A SCARA robot stands on this pedestal, which also houses its shoulder motor and cables. Measured from the shoulder axis at table level, with x to the rear, the table offers M8 threads at x -61 and 89, y ±75, and 6 mm pins at x 112, y ±75. A 134 mm gear flange seats at height 167 with eight M5 screws on a 120 mm circle; under it hangs a motor 78 mm across and 98 mm long. A connector panel closes the rear at x 130 and needs an opening of 74 x 123 mm from height 21. A cable elbow with a 32 mm spigot stands at x 107, height 165, and two M8 stop bolts at height 171, 91 mm out and 19° either side of the rear. The arm sweeps past at height 180. A 4 mm dowel at x -60 clocks the flange. M4 screws hold the elbow at y ±24, and the panel at y ±43, heights 22 and 86, and at y ±47, height 156. From below, four M3 screws at x -35, y ±60 and x 100, y ±53 hold a floor plate at height 4, and an M4 screw at x 52, y 0 takes the earth wire. Two M3 screws at x 79.5, y ±10 go down through the top into a cable anchor. Loads are 137 N m about the axis and 150 N upward at 600 mm. Dry halls; 1,000 a year.

The press load tips the pedestal with 150 x 0.6 = 90 N m, about 300 N on each of two bolts 150 mm from the other pair. Strength is easy; the shape is the work. At 1,000 a year I choose a gravity die casting in A356. One core from below forms the room and the motor's way, and a slide from the rear forms the window. The side walls are 6 mm at the front and grow to 8 mm at the rear corners, with 1° of draft inside and out.

The front is round, 78 mm in radius, and the sides run back to the flat rear face. Under the gear flange the metal is 11 mm thick, which leaves room for about two diameters of M5 thread. Behind it the deck drops to height 164, so that the cable elbow starts low. The foot touches the table only on six milled pads; between them it is relieved by 4 mm. Foot, top, rear face, flange seat, elbow pad and holes are machined, and the casting is painted with its seats masked.

The model, in build123d:

```python
"""Pedestal."""

import functools
import math
from build123d import *

PITCH = {3: 0.5, 4: 0.7, 5: 0.8, 6: 1, 8: 1.25, 22: 1.5, 32: 1.5}
CLEAR = {3: 3.4, 4: 4.5, 5: 5.5, 6: 6.6, 8: 9}
DRILL_POINT = 140
LEAD_IN = 0.5
STOCK = 1.5  # on the machined faces of castings
DRAFT, CORE_DRAFT, SHALLOW_DRAFT = 1, 1.5, 10
CAST_FILLET = 2.5
DOWEL = 4
DOWEL_PRESS = 0.02


def polar(radius, angle):
    return radius * math.cos(math.radians(angle)), radius * math.sin(math.radians(angle))


def circle_of(diameter, count, start=0, x=0):
    """Evenly spaced places on a bolt circle about (x, 0)."""
    return [(x + u, v) for u, v in (polar(diameter / 2, start + 360 * k / count) for k in range(count))]


def both(*places):
    """Each place and its twin across the centre line."""
    return [(x, side * y) for x, y in places for side in (1, -1)]


SHOULDER_FLANGE_DIA = 134
SHOULDER_FLANGE_CIRCLE = 120
SHOULDER_FLANGE_SCREWS = 8
SHOULDER_FLANGE_HOLES = circle_of(SHOULDER_FLANGE_CIRCLE, SHOULDER_FLANGE_SCREWS, 22.5)
SHOULDER_DOWEL = (-SHOULDER_FLANGE_CIRCLE / 2, 0)
BASE_RADIUS, BASE_REAR, BASE_REAR_HALF, BASE_WALL = 78, 130, 57, 6
BASE_TOP, DECK_TOP, DECK_UNDER, TURRET_RADIUS = 177, 164, 156, 74.5
DECK_SLOPE = (8, 25)
BASE_CAST_REAR, BASE_ROOM_REAR = 134.5, 125
FOOT_FRONT, FOOT_REAR, FOOT_HALF, FOOT_TOP, FOOT_BLEND, FOOT_RELIEF = 80, 131, 85, 11, 7, 4
FOOT_BOW, FOOT_FLAT, FOOT_EAR, FOOT_CORNER = 50, 30, 12, 24  # the front's radius and half its flat; the radii of the front and rear corners
FOOT_PADS = [(-90, -45, 50), (16, 35, 77), (77, 126, 66)]  # from x, to x, from y outward
FOOT_PITCH, FOOT_HOLE_X, FOOT_SEAT = 150, -61, 17
FOOT_HOLES = both((FOOT_HOLE_X, FOOT_PITCH / 2), (FOOT_HOLE_X + FOOT_PITCH, FOOT_PITCH / 2))
FOOT_DOWEL, FOOT_DOWELS = 6, both((112, 75))  # 6 H7
SHOULDER_SEAT, MOTOR_WAY = 167, 88
RIB_DIA, FLOOR_HOLES = 10, both((-35, 60), (100, 53))
WINDOW_HALF, WINDOW_LOW, WINDOW_HIGH = 37, 21, 144
REAR_SCREWS = [(side * y, z) for y, z in ((43, 22), (43, 86), (47, 156)) for side in (1, -1)]
BASE_SWIVEL_X, SWIVEL_PAD_RIM, SWIVEL_PAD_TOP = 107, 1.5, 165
BLANK_ANGLE, BLANK_LEVEL, COUNTERSINK = 257, 162, 9  # the sunk screw that blanks a thread under the inner arm
BASE_EARTH = (52, 0)  # under the deck
STOP_THREAD = 8
BUFFER_DIA = 16
SHOULDER_STOP_RADIUS = 91
SHOULDER_BUFFER_ANGLE = 19
BUFFER_BOSS_TOP = 171
SHOULDER_BUFFERS = both(polar(SHOULDER_STOP_RADIUS, SHOULDER_BUFFER_ANGLE))
SWIVEL_FLANGE = 40
SWIVEL_NECK = 32
SWIVEL_SPIGOT = 9
SWIVEL_EAR = 6
SWIVEL_EARS = both((0, 24))
BASE_BUNDLE_X = 76
ANCHOR_HOLES = both((-3.5, 10))
UP = (Align.CENTER, Align.CENTER, Align.MIN)


def level(z):
    return Plane.XY.offset(z)


def under(z):
    """A face that looks down, for holes that go up."""
    return Plane(origin=(0, 0, z), x_dir=(1, 0, 0), z_dir=(0, 0, -1))


def on(plane, places):
    """Places given in x and y of the piece, on a face that looks up or down."""
    return [Pos(x, y) * plane.location for x, y in places]


def turned(*outline):
    """A solid of revolution about z from (diameter, z) corners."""
    with BuildPart() as solid:
        with BuildSketch(Plane.XZ):
            Polygon(*[(d / 2, z) for d, z in outline], align=None)
        revolve(axis=Axis.Z)
    return solid.part


def point_of(drill):
    return drill / 2 / math.tan(math.radians(DRILL_POINT / 2))


def drilled_depth(thread, depth):
    return depth + 3 * PITCH[thread]


@functools.cache
def tapped(thread, depth):
    """What tap and tap drill take out below z = 0."""
    drill, deep = thread - PITCH[thread], drilled_depth(thread, depth)
    return turned((0, 0), (thread, 0), (thread, -depth), (drill, -depth), (drill, -deep), (0, -deep - point_of(drill)))


@functools.cache
def seat(diameter, depth):
    """A bore below z = 0 with its lead-in."""
    return turned((0, 3), (diameter + 2 * LEAD_IN, 3), (diameter + 2 * LEAD_IN, 0), (diameter, -LEAD_IN), (diameter, -depth), (0, -depth))


def rod(diameter, z0, z1):
    with BuildPart() as solid:
        with Locations((0, 0, min(z0, z1))):
            Cylinder(diameter / 2, abs(z1 - z0), align=UP)
    return solid.part


def drafted(sketch, z0, z1, draft, rounding=0):
    """The sketch at z0, drawn to z1 and narrowing by the draft, with the edges at z1 rounded."""
    with BuildPart() as solid:
        with BuildSketch(level(z0) if z1 > z0 else under(z0)):
            add(sketch if z1 > z0 else sketch.mirror(Plane.XZ))
        extrude(amount=abs(z1 - z0), taper=draft)
        if rounding:
            fillet(edges_at(solid, z1), rounding)
    return solid.part


def disc(diameter, x=0, y=0):
    with BuildSketch() as sketch:
        with Locations((x, y)):
            Circle(diameter / 2)
    return sketch.sketch


def wrapped(*circles):
    """The outline of a band round circles (x, y, radius), listed anticlockwise."""
    ways = [math.degrees(math.atan2(b[1] - a[1], b[0] - a[0]) - math.acos((a[2] - b[2]) / math.dist(a[:2], b[:2]))) for a, b in zip(circles, circles[1:] + circles[:1])]
    with BuildSketch() as sketch:
        with BuildLine():
            for k, (x, y, r) in enumerate(circles):
                u, v, s = circles[(k + 1) % len(circles)]
                CenterArc((x, y), r, ways[k - 1], (ways[k] - ways[k - 1]) % 360)
                Line(Vector(x, y) + polar(r, ways[k]), Vector(u, v) + polar(s, ways[k]))
        make_face()
    return sketch.sketch


def through(*outline):
    """An outline in x and z, drawn right across y."""
    with BuildPart() as solid:
        with BuildSketch(Plane.XZ):
            Polygon(*outline, align=None)
        extrude(amount=120, both=True)
    return solid.part


def edges_at(shape, z):
    return [e for e in shape.edges() if abs(e.bounding_box().min.Z - z) < 0.01 and abs(e.bounding_box().max.Z - z) < 0.01]


BASE_ANCHOR_HOLES = [(BASE_BUNDLE_X - x, y) for x, y in ANCHOR_HOLES]
SWIVEL_HOLES = [(BASE_SWIVEL_X + x, y) for x, y in SWIVEL_EARS]
REAR_FACE = Plane(origin=(BASE_REAR, 0, 0), x_dir=(0, 1, 0), z_dir=(1, 0, 0))
BLANK_FACE = Plane(origin=(*polar(BASE_RADIUS - (BLANK_LEVEL - FOOT_RELIEF) * math.tan(math.radians(DRAFT)), BLANK_ANGLE), BLANK_LEVEL), z_dir=(*polar(1, BLANK_ANGLE), 0))


def pedestal_plan(inset, rear, corner):
    half = BASE_REAR_HALF - inset - corner
    return wrapped((0, 0, BASE_RADIUS - inset), (rear - corner, -half, corner), (rear - corner, half, corner))


def swivel_oval(rim=0, x=0):
    """The flange of the pedestal's elbow, or with a rim the pad under it."""
    return wrapped(*[circle for _, y in SWIVEL_EARS for circle in ((x, 0, SWIVEL_FLANGE / 2 + rim), (x, y, SWIVEL_EAR + rim))])


@functools.cache
def pedestal_room():
    """The hollow, with four ribs for the floor plate's screws and the way for the motor."""
    with BuildPart() as room:
        add(drafted(pedestal_plan(BASE_WALL, BASE_ROOM_REAR, 8), FOOT_RELIEF, DECK_UNDER, DRAFT, CAST_FILLET))
        for x, y in FLOOR_HOLES:
            add(drafted(disc(RIB_DIA + 5.5, x, y), DECK_UNDER + 1, FOOT_RELIEF - 1, DRAFT), mode=Mode.SUBTRACT)
        add(drafted(disc(MOTOR_WAY + 0.5), DECK_UNDER - 1, SHOULDER_SEAT + STOCK, CORE_DRAFT))
    return room.part


@functools.cache
def pedestal_window():
    with BuildPart() as window:
        with BuildSketch(Plane(origin=(BASE_CAST_REAR + 1, 0, (WINDOW_LOW + WINDOW_HIGH) / 2), x_dir=(0, 1, 0), z_dir=(-1, 0, 0))):
            RectangleRounded(2 * WINDOW_HALF, WINDOW_HIGH - WINDOW_LOW, 8)
        extrude(amount=17, taper=CORE_DRAFT)
    return window.part


@functools.cache
def pedestal_casting():
    top = BASE_TOP + STOCK
    left = [(FOOT_REAR - FOOT_CORNER, FOOT_HALF - FOOT_CORNER, FOOT_CORNER), (FOOT_HOLE_X, FOOT_HALF - FOOT_EAR, FOOT_EAR), (FOOT_BOW - FOOT_FRONT, FOOT_FLAT, FOOT_BOW)]
    foot = wrapped(*left, *[(x, -y, radius) for x, y, radius in left[::-1]])
    with BuildPart() as casting:
        add(drafted(pedestal_plan(0, BASE_CAST_REAR, 5), FOOT_RELIEF, top, DRAFT))
        add(rod(400, FOOT_RELIEF, FOOT_TOP))
        fillet([e for e in edges_at(casting, FOOT_TOP) if e.length < 400], FOOT_BLEND)
        add(rod(500, FOOT_RELIEF, FOOT_TOP + FOOT_BLEND + 2) - drafted(foot, FOOT_RELIEF, top, DRAFT), mode=Mode.SUBTRACT)
        for x, y in FOOT_HOLES:  # flat seats for the bolts
            add(drafted(disc(FOOT_SEAT + 1, x, y), FOOT_TOP + FOOT_BLEND, FOOT_TOP - 0.5, 4), mode=Mode.SUBTRACT)
        add(through((DECK_SLOPE[0], top), (DECK_SLOPE[1], DECK_TOP), (200, DECK_TOP), (200, top + 5), (DECK_SLOPE[0], top + 5)), mode=Mode.SUBTRACT)
        add(drafted(disc(2 * TURRET_RADIUS), DECK_TOP - 1, top, CORE_DRAFT))
        for x, y in SHOULDER_BUFFERS:
            add(drafted(wrapped((x, y, BUFFER_DIA / 2 + 2), (0.75 * x, 0.75 * y, BUFFER_DIA / 2 + 2)), DECK_TOP - 1, BUFFER_BOSS_TOP, 5))
        deck = max(casting.faces().filter_by(lambda f: f.geom_type == GeomType.PLANE and abs(f.center().Z - DECK_TOP) < 0.01), key=lambda f: f.area)
        fillet([e for e in deck.edges() if abs(e.center().Y) < BASE_REAR_HALF and e.center().X < BASE_SWIVEL_X - 3 and e.length > 30], CAST_FILLET)
        add(drafted(swivel_oval(SWIVEL_PAD_RIM, BASE_SWIVEL_X), DECK_TOP - 1, SWIVEL_PAD_TOP + STOCK, SHALLOW_DRAFT))
        for x0, x1, y0 in FOOT_PADS:
            for side in (1, -1):
                with BuildSketch(mode=Mode.PRIVATE) as pad:
                    with Locations(((x0 + x1) / 2, side * (y0 + 25))):
                        RectangleRounded(x1 - x0, 50, 4)
                    add(foot, mode=Mode.INTERSECT)
                    add(pedestal_plan(1, BASE_CAST_REAR + 20, 5), mode=Mode.SUBTRACT)
                add(drafted(pad.sketch, FOOT_RELIEF, -STOCK, SHALLOW_DRAFT))
        add(drafted(disc(SHOULDER_FLANGE_DIA - 2 * STOCK), top, SHOULDER_SEAT + STOCK, 3, CAST_FILLET), mode=Mode.SUBTRACT)
        add(pedestal_room(), mode=Mode.SUBTRACT)
        add(pedestal_window(), mode=Mode.SUBTRACT)
        split(bisect_by=REAR_FACE, keep=Keep.BOTTOM)
    return casting.part


with BuildPart() as pedestal:
    add(pedestal_casting())
    add(rod(400, 0, BASE_TOP), mode=Mode.INTERSECT)  # foot and top are milled
    with Locations(level(BASE_TOP)):
        add(seat(SHOULDER_FLANGE_DIA, BASE_TOP - SHOULDER_SEAT), mode=Mode.SUBTRACT)
    for thread, places in ((5, SHOULDER_FLANGE_HOLES), (4, [BASE_EARTH, *SWIVEL_HOLES])):
        with Locations(places):
            add(rod(thread, DECK_UNDER, SHOULDER_SEAT), mode=Mode.SUBTRACT)
    with BuildSketch(level(SWIVEL_PAD_TOP)):
        add(swivel_oval(SWIVEL_PAD_RIM, BASE_SWIVEL_X))
    extrude(amount=2 * STOCK, mode=Mode.SUBTRACT)
    with Locations((BASE_SWIVEL_X, 0, SWIVEL_PAD_TOP)):
        add(seat(SWIVEL_NECK, SWIVEL_SPIGOT + 4), mode=Mode.SUBTRACT)
    with Locations(SHOULDER_BUFFERS):
        add(rod(STOP_THREAD, DECK_UNDER, BUFFER_BOSS_TOP), mode=Mode.SUBTRACT)
    with Locations(BASE_ANCHOR_HOLES):
        add(rod(CLEAR[3], DECK_UNDER, DECK_TOP + 1), mode=Mode.SUBTRACT)
    with Locations(SHOULDER_DOWEL):
        add(rod(DOWEL - DOWEL_PRESS, DECK_UNDER, SHOULDER_SEAT), mode=Mode.SUBTRACT)
    with Locations(FOOT_HOLES):
        add(rod(CLEAR[8], 0, FOOT_TOP), mode=Mode.SUBTRACT)
    with Locations(FOOT_DOWELS):
        add(rod(FOOT_DOWEL, 0, FOOT_TOP + 1), mode=Mode.SUBTRACT)
    with Locations(on(under(FOOT_RELIEF), FLOOR_HOLES)):
        add(tapped(3, 8), mode=Mode.SUBTRACT)
    with Locations([REAR_FACE * Pos(y, z) for y, z in REAR_SCREWS]):
        add(tapped(4, 10), mode=Mode.SUBTRACT)
    with Locations(BLANK_FACE):
        add(turned((0, 1), (COUNTERSINK + 2, 1), (0, -COUNTERSINK / 2)), mode=Mode.SUBTRACT)
        add(tapped(4, 9.5), mode=Mode.SUBTRACT)

result = pedestal.part
```
